- Closes the motor room of a robot's wrist joint, holds the rotor's rear bearing and carries brake and circuit board.
- Heights from the housing shoulder it lies on, positive toward the board.
- Housing: 60.04 mm bore below 0, 71 mm above; four M2.5 threads at 32.7 radius, 45° and on.
- Bearing: 25 x 32 x 4, at +4.3; 0.1 end float.
- Below: windings, 56.4 across, to −4; brake disc, 48 across, −2.5 to −1.5; clutch nut, 35 across, to +4.1. No wire may reach the disc.
- Brake pin: 4 mm, 23.1 radius, 100°. Its solenoid stands at +9.5 on an 8 mm pilot, 1.3 long, with two M2 screws 9.5 to either side.
- Board: four M2.5 standoffs on +9.5, 29.5 radius, at 30°, 150°, 240°, 330°. Its heat must reach the housing, by way of a gap pad on +9.5, 13 (radial) x 24, its middle at 24 radius, 185°.
- Wires pass at 0° (with a 14.5 x 6 plug) and −90°, near the housing wall.
- 3,000 a year.

Aluminium 6061 suits a part that must carry heat from the board to the housing and bears little load. It is turned for its round seats, then milled and drilled.

The plate is 9.5 mm thick and 70.6 mm across, loose in the 71 mm room. What centres it is a skirt below, 60.02 mm across, that enters the motor's bore with 0.02 mm of play. The skirt is 3 mm long and reaches past the brake disc, so it also fences the disc off from the wires; its 49.6 mm bore clears the 48 mm disc, and it ends 1 mm above the windings.

The bearing's seat is 4.1 mm deep, which gives the 0.1 mm of float, and ends on a lip with a 30 mm bore. Beneath it a 39 mm hollow leaves 2 mm round the clutch nut.

Two notches, 16 mm wide from 26 mm outward, let the wires and the 14.5 mm plug pass. The brake pin runs in a 4 mm hole, and an 8 mm counterbore on the same axis centres its solenoid.

The model, in FreeCAD:

```python
"""Wrist rear seat. It is drawn at its height in the drive: the brief's 0, the housing's shoulder, lies at z = 73 (seat_z), and z points toward the board."""

import math
import FreeCAD as App
import Part
from FreeCAD import Vector

PITCH = {2: 0.4, 2.5: 0.45, 3: 0.5, 4: 0.7, 5: 0.8, 6: 1, 8: 1.25}
TAP_DRILL = {2: 1.6, 2.5: 2.05, 3: 2.5, 4: 3.3, 5: 4.2, 6: 5, 8: 6.8}
CLEARANCE = {2: 2.4, 2.5: 2.9, 3: 3.4, 4: 4.5, 5: 5.5, 6: 6.6, 8: 9}
LEAD_IN = 0.5
FIT_PLAY = 0.02
SEAT_PLAY = 0.1
GLUE_PLAY = 0.04
CLAMP_GAP = 0.4  # under clamp ring and retainer, which bear on the output bearing's rings alone; those are sold up to 0.1 under their width
END_FLOAT = 0.1  # of the rotor between its bearings' shoulders
LINING_T = 0.5
BRAKE_ANGLE = 100
BRAKE_PIN_D = 4
DISC_ROOM = 1.5
SOLENOID_EARS = 9.5
SOLENOID_FOOT = 1.2
SOLENOID_SCREW = (2, 6)
SOLENOID_PILOT = (8, 1.5)
SEAT_SCREW, SEAT_N = (2.5, 16), 4
STANDOFF, STANDOFF_ANGLES, BOARD_SCREW = 6, (30, 150, 240, 330), (2.5, 5)
MOTOR_ANGLE = -90
Z_AXIS = Vector(0, 0, 1)


class Drive:
    """One size of joint drive: the arm's (J1 to J3) or the wrist's (J4 to J6). In the shoulder's two housings the arm's has a longer motor, which lifts all behind it.
    Heights run along its axis, from a datum just inside the housing's output end toward the cap. Screws are (diameter, length)."""

    def __init__(s, name, longer=0):
        def pick(arm, wrist):
            return arm if name == "Arm" else wrist

        # Output bearing with an O-ring round it, clamp ring and lip seal
        s.roller = pick((60, 90, 13), (40, 65, 10))  # bore, outside, width
        s.roller_z = pick(3, 2)
        s.roller_top = s.roller_z + s.roller[2]
        # Output flange, with a recess for the heads of the cup's screws, and its hollow shaft
        s.retainer_t = pick(2.8, 2.2)
        s.retainer_top = s.roller_top + s.retainer_t
        # Strain wave gear, cup set of size 25 or 17; two places on the cup's screw circle take hardened dowels
        s.gear_w = pick(10, 6.5)
        s.cup_z = s.retainer_top + CLAMP_GAP
        s.gear_z = s.cup_z + pick(21.8, 21.4)
        s.web_z = s.gear_z + s.gear_w
        # Rotor shaft and its bearings
        s.ball = pick((35, 44, 5), (25, 32, 4))
        s.lip_d = s.ball[1] - 2  # shoulder for a bearing's outer ring
        s.front_z = s.web_z + pick(3, 2.5)
        s.web_top = s.front_z + s.ball[2]
        # Frameless motor
        s.motor_d, s.stack, s.overhang = pick((85, 13 + longer, 5.5), (60, 10, 4.5))
        s.stack_z = s.web_top + 1 + s.overhang
        s.winding_top = s.stack_z + s.stack + s.overhang
        # Pin brake. Its disc is a 5.5 g or 2 g ring with tapered spokes; the larger is waisted between them, so that ring and spoke spring together as they meet the pin.
        # At 3000 rpm either sees 900 to 1200 MPa, of its steel's 1400. It then slips
        s.skirt_z = s.winding_top + 1
        s.disc_t = pick(1.5, 1)
        s.brake_r = pick(31.5, 23.1)
        s.clutch_z = s.winding_top + pick(0.5, 1)
        s.disc_z = s.clutch_z + LINING_T
        s.disc_top = s.disc_z + s.disc_t
        # Rear bearing seat, encoders and board
        s.room_d = pick(96, 71)
        s.seat_z = s.disc_top + DISC_ROOM
        s.seat_t = pick(11, 9.5)
        s.seat_top = s.seat_z + s.seat_t
        s.rear_z = s.seat_top - 1.2 - s.ball[2]
        s.seat_r, s.seat_hollow, s.skirt_bore = pick((45.2, 54, 67), (32.7, 39, 49.6))
        s.notch_x, s.notch_w = pick((35, 22), (26, 16))  # ways for the wires from the neck and from the motor
        s.standoff_r = pick(40, 29.5)


WRIST = Drive("Wrist")


def outline(corners):
    """The points of a half section from its corners (radius, height); a third number chamfers that corner."""
    points = []
    for before, corner, after in zip(corners[-1:] + corners[:-1], corners, corners[1:] + corners[:1]):
        here = Vector(corner[0], 0, corner[1])
        if len(corner) == 2:
            points.append(here)
        else:
            points += [here + (Vector(other[0], 0, other[1]) - here).normalize() * corner[2] for other in (before, after)]
    return points


def half_section(corners):
    points = outline(corners)
    return Part.Face(Part.makePolygon(points + points[:1]))


def at_angles(r, angles, z):
    return [App.Rotation(Z_AXIS, angle).multVec(Vector(r, 0, z)) for angle in angles]


def circle_of(r, n, z=0, start=0):
    """Places on a bolt circle."""
    return at_angles(r, [start + 360 * k / n for k in range(n)], z)


def drilled(part, places, d, depth):
    for place in places:
        part = part.cut(Part.makeCylinder(d / 2, depth, place - Vector(0, 0, depth)))
    return part


def tap_depth(screw, grip):
    """The thread for a screw that clamps this thickness: it runs 1.5 pitches past the tip."""
    return math.ceil(2 * (screw[1] - grip + 1.5 * PITCH[screw[0]])) / 2


def drill_depth(d, thread):
    return thread + math.ceil(4 * PITCH[d]) / 2


def tapped(part, places, d, thread):
    part = drilled(part, places, d, thread)
    return drilled(part, places, TAP_DRILL[d], drill_depth(d, thread))


def seat_screws(s, z):
    return circle_of(s.seat_r, SEAT_N, z, 45)


def brake_place(s, z, y=0):
    return App.Rotation(Z_AXIS, BRAKE_ANGLE).multVec(Vector(s.brake_r, y, z))


def solenoid_screws(s, z):
    return [brake_place(s, z, y) for y in (-SOLENOID_EARS, SOLENOID_EARS)]


def standoffs(s, z):
    return at_angles(s.standoff_r, STANDOFF_ANGLES, z)


STANDOFF_THREAD = tap_depth((BOARD_SCREW[0], STANDOFF), 0)


def seat_section(s):
    """Its skirt centres it in the stator's bore, and keeps all wires off the brake disc."""
    r, bearing, shoulder = s.room_d / 2 - 2 * SEAT_PLAY, s.ball[1] / 2, s.rear_z + s.ball[2] + END_FLOAT
    skirt, pilot = s.skirt_bore / 2, (s.motor_d + GLUE_PLAY - FIT_PLAY) / 2
    return [(s.seat_hollow / 2, s.rear_z), (s.seat_hollow / 2, s.seat_z), (skirt, s.seat_z), (skirt, s.skirt_z), (pilot, s.skirt_z, LEAD_IN), (pilot, s.seat_z), (r, s.seat_z, LEAD_IN),
            (r, s.seat_top, 0.3), (s.lip_d / 2, s.seat_top), (s.lip_d / 2, shoulder), (bearing, shoulder), (bearing, s.rear_z, 0.3)]


NOTCH_ANGLES = (0, MOTOR_ANGLE)


def wire_notch(s):
    notch = Part.makeBox(s.room_d / 2 + 4 - s.notch_x, s.notch_w, s.seat_top, Vector(s.notch_x, -s.notch_w / 2, 0))
    return notch.makeFillet(3.5, [e for e in notch.Edges if e.BoundBox.ZLength > s.seat_top / 2])


def rear_seat(s):
    part = half_section(seat_section(s)).revolve(Vector(0, 0, 0), Z_AXIS, 360)
    for angle in NOTCH_ANGLES:
        part = part.cut(wire_notch(s).rotated(Vector(0, 0, 0), Z_AXIS, angle))
    part = drilled(part, seat_screws(s, s.seat_top), CLEARANCE[SEAT_SCREW[0]], s.seat_t)
    part = drilled(part, [brake_place(s, s.seat_top)], BRAKE_PIN_D, s.seat_top - s.skirt_z)
    part = drilled(part, [brake_place(s, s.seat_top)], *SOLENOID_PILOT)
    part = tapped(part, solenoid_screws(s, s.seat_top), SOLENOID_SCREW[0], tap_depth(SOLENOID_SCREW, SOLENOID_FOOT))
    part = tapped(part, standoffs(s, s.seat_top), BOARD_SCREW[0], STANDOFF_THREAD)
    return part.removeSplitter()


result = rear_seat(WRIST)
Part.show(result)
```
